- Holds a pleated filter (55 x 35 x 8 mm) and a 0.5 mm polypropylene screen in front of a dust bin's air outlet. The user pulls it out to clean it.
- Datum: bin's inner floor on the centreline of its rear wall, mm.
- Outlet 38 x 20, centred 16 up. Two holes of 3.2 in the same wall, at x = ±38 and 19 up, are free for locating and must end up covered.
- Guides stand 58.3 apart and 36.5 high. Their front lips leave about 11 from the wall near the top and less further down. Beside the wall, a gap 1.5 to 2.1 wide runs on outward past the guides, from their top down to 15 up.
- The bin's cover comes down to 38.5.
- It slides in from above; it must not fit the wrong way round.
- Air 2.1 L/s; dust and hair; rinsed now and then.
- Yearly need: 200,000.

Everything follows from stacking screen and filter in a shallow tray: 1.5 + 0.5 + 8 = 10 mm deep, 58 x 38 mm outside, with 1.2 mm walls. The open side lies on the rear wall, so air has to pass through the pleats. Four windows of 24 x 14 mm in the tray's floor let it in, and the bars between them back the screen.

Polypropylene suits water and repeated bending, and the screen can be welded to it.

Thin ears, 81 mm across and 1 mm thick, sit flush with the open side. They pass only through the gap next to the wall, so the frame cannot go in backwards. Each ear carries a low conical nub that clicks into a hole and covers it. I estimate a release pull of 6 N, to be tested.

The guides widen toward the top, so two pads 0.85 mm high near the upper edge take up the slack. A tab 16 mm wide gives the fingers something to pull.

The part in FreeCAD (millimetres):

```python
"""Filter frame. The partition: a tray with four windows; z = 0 is its rim, which lies on the bin's rear wall.
The origin is the rim's centre, 19 above the bin's floor; +y points up and +z into the bin."""

import math

import FreeCAD as App
import Part
from FreeCAD import Vector

THIN = 1.5  # the tray's floor
DRAFT = 1
RIB_DRAFT = 0.6
FRAME_SIZE, FRAME_DEPTH, FRAME_BAR = (58, 38, 2), 10, 2
EAR_SIZE, EAR_H, NUB_X, NUB_D, NUB_H = (81, 6, 1.5), 1, 38, 3, 0.8  # sprung ears that key the frame and click it in
FRAME_PAD_AT, FRAME_PAD_H, FRAME_PULL = (27.2, 13), 0.85, (16, 1.2, 0.3)


def rounded(size, z, at=(0, 0), grow=0):
    """Rectangle (width, depth, corner radius) at height z, grown all round."""
    r = size[2] + grow
    x, y = size[0] / 2 - size[2], size[1] / 2 - size[2]
    arcs = [
        Part.makeCircle(r, Vector(at[0] + sx * x, at[1] + sy * y, z), Vector(0, 0, 1), a, a + 90)
        for sx, sy, a in ((1, 1, 0), (-1, 1, 90), (-1, -1, 180), (1, -1, 270))
    ]
    edges = []
    for arc, following in zip(arcs, arcs[1:] + arcs[:1]):
        start = arc.valueAt(arc.LastParameter)
        end = following.valueAt(following.FirstParameter)
        edges += [arc, Part.makeLine(start, end)]
    return Part.Wire(edges)


def drafted(size, z0, z1, draft=RIB_DRAFT, at=(0, 0), grow=0):
    """A rounded block from z0 up to z1; it narrows on the way by the draft."""
    inset = (z1 - z0) * math.tan(math.radians(draft))
    return Part.makeLoft([rounded(size, z0, at, grow), rounded(size, z1, at, grow - inset)], True, True)


pane = ((FRAME_SIZE[0] - 8 - FRAME_BAR) / 2, (FRAME_SIZE[1] - 8 - FRAME_BAR) / 2, 1)
pad_x, pad_y = FRAME_PAD_AT

frame = drafted(FRAME_SIZE, 0, FRAME_DEPTH, DRAFT)
frame = frame.fuse(drafted(EAR_SIZE, 0, EAR_H, DRAFT)).removeSplitter()
# they let go at a pull of about 6 N
nub_tip = NUB_D / 2 - NUB_H * math.tan(math.radians(50))
nubs = [Part.makeCone(NUB_D / 2, nub_tip, NUB_H, Vector(x, 0, 0), Vector(0, 0, -1)) for x in (NUB_X, -NUB_X)]
# two pads take up the guides' draft; a tab to pull it by
pads = [drafted((2.6, 6, 1), FRAME_DEPTH, FRAME_DEPTH + FRAME_PAD_H, 35, (x, pad_y)) for x in (pad_x, -pad_x)]
pull = drafted(FRAME_PULL, FRAME_DEPTH, FRAME_DEPTH + 5, at=(0, FRAME_SIZE[1] / 2 - 1))
frame = frame.multiFuse(nubs + pads + [pull]).removeSplitter()

frame = frame.cut(drafted(FRAME_SIZE, 0, FRAME_DEPTH - THIN, DRAFT, grow=-1.2))
for s in (-1, 1):
    for t in (-1, 1):
        at = (s * (pane[0] + FRAME_BAR) / 2, t * (pane[1] + FRAME_BAR) / 2)
        frame = frame.cut(drafted(pane, FRAME_DEPTH - THIN, FRAME_DEPTH, DRAFT, at))

result = frame.removeSplitter()
Part.show(result)
```
